We need the moving plate of a spring-applied, magnet-released brake, 20,000 a year. Springs push it against a lined disc to hold a motor shaft; a coil in a steel cup pulls it back 0.2 to free the disc.

Datums are the shaft axis and the cup's pole face.
- Poles: inner 13 to 23.4 in diameter, outer from 44.
- Six springs, 4 across, push 21.8 N each at radius 25.2, at 0°, 60° and so on.
- Three spacers, 4 across, at radius 24.4, at 90°, 210° and 330°, guide the plate and stop it turning. Their length will be ground to suit its thickness.
- Two 0.9 leads, 1.6 apart, pass at radius 25, at 150°.
- The lining is a ring from 36 to 43.
- The shaft is 12. A clip on it, reaching 9.1 from the axis, ends 4.3 from the pole face.
- The housing's bore is 57.

The lining puts 0.9 N m on the plate. Rotary play here must stay under 1°. It runs dry, at up to 105 °C.

This plate is a magnetic path, a friction face and a torque arm in one, so I use low-carbon steel DC01, blanked, ground flat and plated with 5 µm of nickel.

The thickness is 3.4. Flux from the 287 mm² of inner pole that it covers spreads outward through π x 23.4 x 3.4 = 250 mm². The steel therefore carries only 1.15 times the density in the gap. The clip stays 0.7 clear with the brake closed.

The plate is 56 across, to cover the outer pole and the springs. The 13.5 bore clears the shaft by 0.75 a side.

Notches 4.15 wide slide on the spacers, with 0.15 / 24.4 = 0.35° of play. They are open because closed holes would leave 1.5 of metal outside them, too narrow to blank in steel this thick. Their roots stay 0.5 outside the lining. There are six, at 60°: three for spacers, one for the leads, and the plate then fits in any of six positions, with the springs always landing between notches.

CAD program (CadQuery, mm):

```python
"""Armature. z = 0 is its lining face; with the brake closed, the cup's pole face is at z = 3.6."""

import math

import cadquery as cq

BRAKE_D = 56
BRAKE_CIRCLE_R = 24.4
ARMATURE_T = 3.4
ARMATURE_BORE = 13.5
NOTCH_W = 4.15
LEAD_ANGLE = 150
bore = ARMATURE_BORE
thickness = ARMATURE_T
notches = 6


def is_notch_mouth(edge):
    c = edge.Center()
    return math.hypot(c.x, c.y) > BRAKE_CIRCLE_R + 2 and abs(c.y) > 1


plate = (
    cq.Workplane("XY")
    .circle(BRAKE_D / 2)
    .circle(bore / 2)
    .extrude(thickness)
    .polarArray(BRAKE_CIRCLE_R + NOTCH_W - 0.3, LEAD_ANGLE, 360, notches)
    .slot2D(3 * NOTCH_W, NOTCH_W)
    .cutBlind(thickness)
    .edges("|Z")
    .filter(is_notch_mouth)
    .fillet(1.5)
)

result = plate
```
